Work table of a 200 mm hand-cranked rotary table. Heights count up from its sliding face.

- Slides on an oiled iron ring, 160 to 200 mm across, round a fixed hub, 76 mm at most, that rises to -6 mm.
- Centres the spindle: nose 48.01 mm, ending at 41.5 mm; flange 78 mm, top at 12 mm, four 6.6 mm holes on 64 mm.
- Centres the worm wheel: 94 mm bore, top at -19.5 mm, six 6.6 mm holes on 110 mm.
- Two clamp lips fill 13 to 18.5 mm, reach in to 92.5 mm radius and press down with 1.3 kN each. T-nuts pass over them.
- ISO 299 slots, size 14.
- Degrees read at the lower rim.
- Carries 80 kg lying, 40 kg standing, and 60 Nm.
- A 6 mm press-in oiler feeds the ring at 86 mm radius.
- Chips and cutting oil all day; 1,500 a year.

Cast iron slides well on an oiled iron ring, so the table is sand cast in it, turned all over and ground on the work face. The heights stack up from the clamp lips: a T-slot floor at 19 mm clears them by 0.5 mm, and a 23 mm deep slot puts the work face at 42 mm, 0.5 mm above the spindle nose. The rim groove runs from 13 to 24 mm, with its floor at 92 mm radius, 0.5 mm inside the lips.

Four slots, open at the rim, stop 39 mm from the axis and leave 15 mm of iron round the 48 mm spindle bore. Below, an 84 mm recess takes the spindle flange and clears the hub by at least 4 mm. A 124 mm skirt lowers the wheel to its height, and a 94.01 mm spigot centres it in a transition fit. The oil way runs down between two slots. The rim has 360 marks, 1.75 mm apart. Bare marks can be counted but not read, so every tenth has its number, 0 to 350, engraved 4 mm high between 7.5 and 11.5 mm, above the marks. The widest number takes 8 mm of the 17.5 mm from one tenth mark to the next.

CAD program (CadQuery, mm):

```python
"""Platter."""

from math import cos, degrees, radians, sin
import cadquery as cq

TABLE_D = 200
TABLE_Z = 106
EDGE = 0.5
SNUG = 0.01  # oversize in the two transition fits that centre the wheel on the spindle
PITCH = {4: 0.7, 5: 0.8, 6: 1, 8: 1.25, 10: 1.5, 15: 1, 30: 1.5}
TICK_W, TICK_DEEP = 0.4, 0.25
FIGURE_W, FIGURE_H, FIGURE_Z, FIGURE_PITCH = 2, 4, 7.5, 3  # the scale's numbers, above its marks
# Strokes of the figures 0 to 9, between corners 0 and 1 at the foot, 2 and 3 half way up, 4 and 5 at the top
STROKES = (
    "01 15 54 40", "15", "45 53 32 20 01", "45 51 10 23", "42 23 51",
    "54 42 23 31 10", "54 40 01 13 32", "45 51", "01 15 54 40 23", "01 15 54 42 23",
)
WORM_Z = 37.5
FACE_Z = 64
OILER = 6
OILER_SEAT = 7.5
OIL_WAY = 5
TABLE_T, RIM_EDGE = TABLE_Z - FACE_Z, 1.5
SLOT_W, SLOT_HEAD_W, SLOT_HEAD_H, SLOT_DEEP, SLOT_END_R, SLOTS = 14, 24, 10, 23, 51, 4
RINGS_R, RING_DEEP = (37, 52, 67, 82), 1.2
GROOVE_D, SCALE_W, GROOVE_W, DEGREE_TICKS = 184, 13, 11, (4, 5, 6)
SKIRT_D, SPIGOT_D, SPIGOT_L, RECESS_D, RECESS_DEEP = 124, 94, 5, 84, 12
RIM_OILER_ANGLE = 45
RIM_OILER_H = 33
OIL_R = 86
WHEEL_W = 14
WHEEL_PCD = 110
WHEEL_SCREWS = 6
TABLE_TAP = 12
SKIRT_L = FACE_Z - WORM_Z - WHEEL_W / 2
SPINDLE_D = 48
FLANGE_PCD = 64
FLANGE_SCREWS = 4


def polar(r, angle):
    return r * cos(radians(angle)), r * sin(radians(angle))


def circle_of(d, count):
    """Places on a bolt circle that straddles the X axis."""
    return [polar(d / 2, (k + 0.5) * 360 / count) for k in range(count)]


def radial(d, angle, z):
    """A workplane on a round face, with its Z pointing inward."""
    x, y = polar(d / 2, angle)
    return cq.Workplane(cq.Plane(origin=(x, y, z), xDir=(0, 0, 1), normal=(-x, -y, 0)))


def step(d, z0, z1, c0=0, c1=0):
    """One diameter of a turned outline, with its chamfers (negative in a bore)."""
    return [(d - 2 * c0, z0)] * bool(c0) + [(d, z0 + abs(c0)), (d, z1 - abs(c1))] + [(d - 2 * c1, z1)] * bool(c1)


def turned(outside, inside):
    """Revolves what lies between two outlines of (diameter, z), both with z rising."""
    section = [(d / 2, z) for d, z in outside + inside[::-1]]
    return cq.Workplane("XZ").polyline(section).close().revolve(360, (0, 0, 0), (0, 1, 0))


def drilled(places, d, depth):
    return places.circle(d / 2).extrude(depth)


def pilot_depth(m, depth):
    return depth + 3 * PITCH[m]


def tapped(places, m, depth):
    return drilled(places, m, depth).union(drilled(places, m - PITCH[m], pilot_depth(m, depth)))


def scale_marks(count, lengths):
    """(angle, length) of each tick: units, fives and tens."""
    return [(k * 360 / count, lengths[(k % 5 == 0) + (k % 10 == 0)]) for k in range(count)]


def tick_section(d, angle):
    """The engraver's vee, carried on above the face."""
    half = degrees(TICK_W / (d / 2))
    return [polar(d / 2 - TICK_DEEP, angle), polar(d / 2 + TICK_DEEP, angle - half), polar(d / 2 + TICK_DEEP, angle + half)]


def engraving(d, marks):
    ticks = [
        cq.Workplane("XY").polyline(tick_section(d, angle)).close().extrude(length).val()
        for angle, length in marks
    ]
    return cq.Compound.makeCompound(ticks)


def figure(d, strokes):
    """A figure of straight strokes as wide as a mark, upright on the rim at angle 0."""
    corners = [(up * (FIGURE_H - TICK_W) / 2, side * (FIGURE_W - TICK_W) / 2) for up in (-1, 0, 1) for side in (-1, 1)]
    shape = radial(d + 2 * TICK_DEEP, 0, FIGURE_Z + FIGURE_H / 2)
    for a, b in strokes.split():
        (up_a, side_a), (up_b, side_b) = corners[int(a)], corners[int(b)]
        middle = shape.pushPoints([((up_a + up_b) / 2, (side_a + side_b) / 2)])
        shape = middle.rect(abs(up_a - up_b) + TICK_W, abs(side_a - side_b) + TICK_W).extrude(2 * TICK_DEEP)
    return shape.val()


def numbering(d):
    """0 to 350, each number centred over its mark; they rise to the right."""
    figures = [figure(d, strokes) for strokes in STROKES]
    pitch = degrees(FIGURE_PITCH / (d / 2))
    numbers = [
        figures[int(digit)].rotate(cq.Vector(0, 0, 0), cq.Vector(0, 0, 1), mark + (k - (len(str(mark)) - 1) / 2) * pitch)
        for mark in range(0, 360, 10)
        for k, digit in enumerate(str(mark))
    ]
    return cq.Compound.makeCompound(numbers)


DEGREE_MARKS = scale_marks(360, DEGREE_TICKS)
PLATTER_BACK = step(SPIGOT_D + SNUG, -SKIRT_L - SPIGOT_L, -SKIRT_L, EDGE) + step(SKIRT_D, -SKIRT_L, 0, EDGE)
PLATTER_BORE = step(RECESS_D, -SKIRT_L - SPIGOT_L, RECESS_DEEP, -EDGE) + step(SPINDLE_D, RECESS_DEEP, TABLE_T, -1, -RIM_EDGE)
PLATTER_TAPS = (
    cq.Workplane("XY", origin=(0, 0, RECESS_DEEP)).pushPoints(circle_of(FLANGE_PCD, FLANGE_SCREWS)),
    cq.Workplane("XY", origin=(0, 0, -SKIRT_L)).pushPoints(circle_of(WHEEL_PCD, WHEEL_SCREWS)),
)

r, floor = TABLE_D / 2, TABLE_T - SLOT_DEEP
platter = turned(
    PLATTER_BACK
    + step(TABLE_D, 0, SCALE_W)
    + step(GROOVE_D, SCALE_W, SCALE_W + GROOVE_W)
    + step(TABLE_D, SCALE_W + GROOVE_W, TABLE_T, 0, RIM_EDGE),
    PLATTER_BORE,
)

rings = (
    cq.Workplane("XZ")
    .pushPoints([(ring, TABLE_T) for ring in RINGS_R])
    .polygon(4, 2 * RING_DEEP)
    .revolve(360, (0, 0, 0), (0, 1, 0))
)
platter = platter.cut(rings)

for width, z, height, taper in (
    (SLOT_W, floor, SLOT_DEEP, 0),
    (SLOT_HEAD_W, floor, SLOT_HEAD_H, 0),
    (SLOT_W + 2 * RIM_EDGE, TABLE_T, -2 * RIM_EDGE, 45),
):
    slots = (
        cq.Workplane("XY", origin=(0, 0, z))
        .polarArray(r, 0, 360, SLOTS)
        .slot2D(2 * (r - SLOT_END_R) + width, width)
        .extrude(height, taper=taper)
    )
    platter = platter.cut(slots)

for places in PLATTER_TAPS:
    platter = platter.cut(tapped(places, 6, TABLE_TAP))

rim_oiler = radial(TABLE_D, RIM_OILER_ANGLE, RIM_OILER_H)
platter = platter.cut(drilled(rim_oiler, OILER, OILER_SEAT))
platter = platter.cut(drilled(rim_oiler, OIL_WAY, r - OIL_R + OIL_WAY))

# oil way to the ring face
oil_way = cq.Workplane("XY").pushPoints([polar(OIL_R, RIM_OILER_ANGLE)])
platter = platter.cut(drilled(oil_way, OIL_WAY, RIM_OILER_H))

platter = platter.cut(engraving(TABLE_D, DEGREE_MARKS))
platter = platter.cut(numbering(TABLE_D), clean=False)  # the rim's seam runs through the 0, so its faces stay as cut

result = platter
```
